- What it does: spins at 3,000 rpm and shakes a 19.4 g toy so that it shuffles along. It should look like a puppy's tail.
- Datum: axis of the spigot that carries it, and the middle plane of its root.
- Spigot: plain, 3 mm across, with a 3.6 mm shoulder 1.2 mm ahead of the middle plane.
- Needed unbalance: more than the toy's weight at speed, so over 2 g mm. Lifting it may take at most 0.03 mN m, so under 3 g mm.
- Drive torque: 0.16 mN m at most; it must not slip.
- Room: the table is about 27 mm below the axis, and the body begins 5 mm ahead of the middle plane.
- A child pushes it on from the end or the side. Fingers may touch it as it spins.
- Quantity: 200,000 a year.

Between 2 and 3 g mm is wanted, and a plain plastic leaf can give it without a metal weight. Moulded in ABS, it has about 0.34 g centred 7.5 mm out, or 2.5 g mm. At 314 rad/s that shakes with 0.25 N, against the toy's 0.19 N of weight.

The leaf is 1.7 mm thick, and 2.1 at the tip, where mass counts most. It reaches about 16 mm from the axis, well clear of the table. Its edges are rounded by 0.85 mm for the fingers that it may hit.

The root is a fork 2.4 mm thick. Its eye is 0.08 mm tight on the spigot and should hold about 4 mN m, far above the drive's peak; that is still to be tested. The mouth is 2.7 mm, so the fork also clips on from the side. A slit 2 mm wide behind the eye lets the jaws spring.

The model, in FreeCAD:

```python
"""Tail."""

import math
import FreeCAD as App
import Part
from FreeCAD import Vector

PIN_D = 3.0  # the kit's system size: rail, head bar, spigots, hip pegs and feet
LEAD_IN = 0.3
OVER = 0.5  # by how much a cut or a joined feature runs past a face
FORK_HALF = 3.1
FORK_TIP = 2.5
FORK_SLIT_L = 5.0
FORK_SLIT_W = 2.0
TAIL_T = 1.7
TAIL_TIP_T = 2.1
TAIL_STEP_Y = -8.1
TAIL_EDGE_R = 0.85
TAIL_CORNER_R = 1.8
TAIL_FORK_L, TAIL_FORK_T, TAIL_FORK_R, TAIL_FORK_ANGLE = 6.0, 2.4, 1.6, 115
TAIL_GRIP, TAIL_MOUTH = 0.08, 2.7  # it goes on at any angle, from the end or from the side; its jaws spring on a slit
TAIL_EDGE = [(-2.6, -1.2), (0.4, -8.1), (3.5, -12.0), (7.6, -13.7), (10.9, -11.7), (12.2, -6.5), (11.4, -0.4), (9.9, 4.2)]
TAIL_BACK = [(6.3, 4.3), (2.0, 1.2)]

UP = Vector(0, 0, 1)


def fork_gap(eye, mouth, slit_l, slit_w):
    """The eye of a fork that opens toward +x, with its narrower mouth, the lead-in, and the slit that lets the jaws spring."""
    throat = math.sqrt(eye ** 2 - mouth ** 2) / 2 + LEAD_IN
    z = -TAIL_FORK_T
    height = UP * (2 * TAIL_FORK_T)
    hole = Part.makeCylinder(eye / 2, 2 * TAIL_FORK_T, Vector(0, 0, z))

    r = slit_w / 2
    end = r - slit_l
    sides = Part.makePolygon([Vector(end, -r, z), Vector(0, -r, z), Vector(0, r, z), Vector(end, r, z)])
    arc = Part.Arc(Vector(end, r, z), Vector(-slit_l, 0, z), Vector(end, -r, z))
    slit = Part.Face(Part.Wire(sides.Edges + [arc.toShape()])).extrude(height)

    side = [(0, mouth / 2), (throat, mouth / 2), (FORK_TIP + OVER, PIN_D / 2 + LEAD_IN)]
    points = [Vector(x, -y, z) for x, y in side] + [Vector(x, y, z) for x, y in side[::-1]]
    opening = Part.Face(Part.makePolygon(points + points[:1])).extrude(height)
    return hole.multiFuse([slit, opening]).removeSplitter()


# leaf
edge_points = [Vector(x, y, -TAIL_TIP_T / 2) for x, y in TAIL_EDGE]
back_points = [Vector(x, y, -TAIL_TIP_T / 2) for x, y in TAIL_BACK]
spline = Part.BSplineCurve()
spline.interpolate(edge_points)
curve = spline.toShape()

# the arc that rounds the corner between the spline and the back
inward = UP.cross((back_points[0] - edge_points[-1]).normalize())
low, high = spline.parameter(edge_points[-2]), spline.LastParameter
for _ in range(60):
    u = (low + high) / 2
    start = curve.valueAt(u)
    center = start + UP.cross(curve.tangentAt(u)) * TAIL_CORNER_R
    if (center - edge_points[-1]).dot(inward) > TAIL_CORNER_R:
        low = u
    else:
        high = u
end = center - inward * TAIL_CORNER_R
middle = center + ((start - center) + (end - center)).normalize() * TAIL_CORNER_R

back = Part.makePolygon([end] + back_points + [edge_points[0]])
outline = Part.Wire([spline.toShape(spline.FirstParameter, u), Part.Arc(start, middle, end).toShape()] + back.Edges)
leaf = Part.Face(outline).extrude(UP * TAIL_TIP_T)
corner = Vector(TAIL_BACK[0][0], TAIL_BACK[0][1], 0)
leaf = leaf.makeFillet(TAIL_CORNER_R, [e for e in leaf.Edges if (e.CenterOfMass - corner).Length < 0.001])
leaf = leaf.makeFillet(TAIL_EDGE_R, [e for e in leaf.Edges if abs(e.CenterOfMass.z) > 0.01])

reach = 2 * leaf.BoundBox.DiagonalLength
for z in (TAIL_T / 2, -TAIL_T / 2 - TAIL_TIP_T):  # thinned, but for the tip that gives the unbalance
    leaf = leaf.cut(Part.makeBox(reach, reach, TAIL_TIP_T, Vector(-reach / 2, TAIL_STEP_Y, z)))

# root
root = Part.makeBox(TAIL_FORK_L, 2 * FORK_HALF, TAIL_FORK_T, Vector(FORK_TIP - TAIL_FORK_L, -FORK_HALF, -TAIL_FORK_T / 2))
root = root.makeFillet(TAIL_FORK_R, [e for e in root.Edges if abs(e.CenterOfMass.z) < 0.01])
root = root.makeFillet(LEAD_IN, [e for e in root.Edges if abs(e.CenterOfMass.z) > 0.01])
root.rotate(Vector(0, 0, 0), UP, TAIL_FORK_ANGLE)

gap = fork_gap(PIN_D - TAIL_GRIP, TAIL_MOUTH, FORK_SLIT_L, FORK_SLIT_W)
gap.rotate(Vector(0, 0, 0), UP, TAIL_FORK_ANGLE)

result = leaf.fuse(root).removeSplitter().cut(gap).removeSplitter()
Part.show(result)
```
